A valve's lever turns its disc through this shaft, which also carries the disc's pressure load of 17.7 kN (10 bar; 11 bar in test) to two plastic bearings, and 55 N m. From the pipe's axis upward: the disc has a 22.1 mm square bore from −72 to about +55 mm and a 25.1 mm round mouth from +60 to +72; the upper bearing is a 25 mm bore from +81 to +169 mm, to be sealed with O-rings near its top; a cover plate at +171 mm with an 18.1 mm bore at its tightest must retain the shaft; the lever's 14.1 mm square socket runs from +205 to +223 mm and is held down by an M8 bolt reaching 14.5 mm into the shaft. Below, a blind bore runs from −81 mm to its floor at −125 mm and tapers by 0.6° a side, on a cone that would be 22 mm across at −75. Between the disc and the bearings the shaft passes through a rubber liner, which grips it in a 24 mm hole from +71 to +81 mm and a 20.5 mm hole from −71 to −81 mm. Rubber seals on the shaft must survive assembly from above; 8,000 a year.

Bending decides the metal. Half the load acts 32 mm from the axis and the bearing pushes back at about 92 mm once bedded in: 8.8 kN × 60 mm = 530 N m. With flats at 22 mm on a 24.9 mm shank the modulus is about 1,420 mm³, which gives 373 MPa, or 410 MPa in test. Tempered 420 stainless bar, with 600 MPa of yield, carries that and needs no heat treatment after cutting.

Both ends are turned, the flats milled, and the shank ground. The foot starts at 21.8 mm and tapers with its bore. The flats end in 20° ramps with an 8 mm radius, which lead the round shank through the rubber and soften the change of section.

Two grooves of 21 mm diameter at 150 and 160 mm take 2.5 mm cord, squeezed 20% in the 25 mm bore. The shoulder at 170 mm lies 1 mm under the cover plate. Above it a 17.9 mm head has a 14 mm square, tapped M8, 17 mm deep.

CAD program (FreeCAD, mm):

```python
"""Stem."""

from math import radians, tan

import FreeCAD as App
import Part
from FreeCAD import Vector

RIB_DRAFT = 0.6
MOULDED_FIT = 0.2
RUN_FIT = 0.1
NECK_BORE = 25
FOOT_BORE = 22
FOOT_Z = -125
LEAD_L, LEAD_ANGLE = 2, 20  # of all that leads a seal in
BORE_R = 75
STEM_D, FOOT_D, HEAD_D = NECK_BORE - RUN_FIT, FOOT_BORE - MOULDED_FIT, 18 - RUN_FIT
STEM_TOP, COLLAR_Z, STEM_CHAMFER = 223, 170, 0.5
DRIVE_AF = 22
DRIVE_Z0 = -70
DRIVE_Z1 = 62
HEAD_AF = 14
HEAD_Z = 205
RUN_OUT_R = 8
ORING_BORE, ORING_CORD, GROOVE_W, ORING_Z = 21, 2.5, 3.3, (150, 160)
TAP_DRILL = 6.8
TAP_DEPTH = 17
DRILL_DEPTH = 22
BOLT_D = 8
TIP_D = FOOT_D - 2 * (-FOOT_Z - LEAD_L - BORE_R) * tan(radians(RIB_DRAFT))


def lean(height, angle):
    return height * tan(radians(angle))


def profile(points, y=0):
    corners = [Vector(x, y, z) for x, z in points]
    return Part.Face(Part.makePolygon(corners + corners[:1]))


def flats(across, z_end, z_ramp):
    """What four flats take off the stem, from z_end to a ramp that leads the round behind them through a seal."""
    x, depth = across / 2, STEM_D / 4
    run = lean(depth, 90 - LEAD_ANGLE) * (1 if z_ramp > z_end else -1)
    side = profile(
        [(x, z_end), (x, z_ramp), (x + depth, z_ramp + run), (x + depth, z_end)], -STEM_D / 2
    ).extrude(Vector(0, STEM_D, 0))
    corner = Vector(x, 0, z_ramp)
    edge = min(side.Edges, key=lambda e: e.CenterOfMass.distanceToPoint(corner))
    side = side.makeFillet(RUN_OUT_R, [edge])
    return [side.rotated(Vector(0, 0, 0), Vector(0, 0, 1), turn) for turn in range(0, 360, 90)]


c, tip, foot, shank, head = STEM_CHAMFER, TIP_D / 2, FOOT_D / 2, STEM_D / 2, HEAD_D / 2
grooves = []
for z in ORING_Z:
    base = Vector(0, 0, z - GROOVE_W / 2)
    outer = Part.makeCylinder(ORING_BORE / 2 + ORING_CORD, GROOVE_W, base)
    grooves.append(outer.cut(Part.makeCylinder(ORING_BORE / 2, GROOVE_W, base)))

stem = profile([
    (0, FOOT_Z), (tip - lean(LEAD_L, LEAD_ANGLE), FOOT_Z), (tip, FOOT_Z + LEAD_L), (foot, -BORE_R), (foot, DRIVE_Z0),
    (shank, DRIVE_Z0 + lean(shank - foot, 90 - LEAD_ANGLE)), (shank, COLLAR_Z - c), (shank - c, COLLAR_Z),
    (head, COLLAR_Z), (head, STEM_TOP - c), (head - c, STEM_TOP), (0, STEM_TOP),
]).revolve(Vector(0, 0, 0), Vector(0, 0, 1), 360)
stem = stem.cut(grooves)
stem = stem.cut(flats(DRIVE_AF, DRIVE_Z0, DRIVE_Z1))
stem = stem.cut(flats(HEAD_AF, STEM_TOP, HEAD_Z - LEAD_L))
stem = stem.cut(Part.makeCylinder(TAP_DRILL / 2, DRILL_DEPTH, Vector(0, 0, STEM_TOP - DRILL_DEPTH)))
stem = stem.cut(Part.makeCylinder(BOLT_D / 2, TAP_DEPTH, Vector(0, 0, STEM_TOP - TAP_DEPTH)))
stem = stem.cut(Part.makeCone(BOLT_D / 2, BOLT_D / 2 + c, c, Vector(0, 0, STEM_TOP - c)))

result = stem.removeSplitter()
Part.show(result)
```
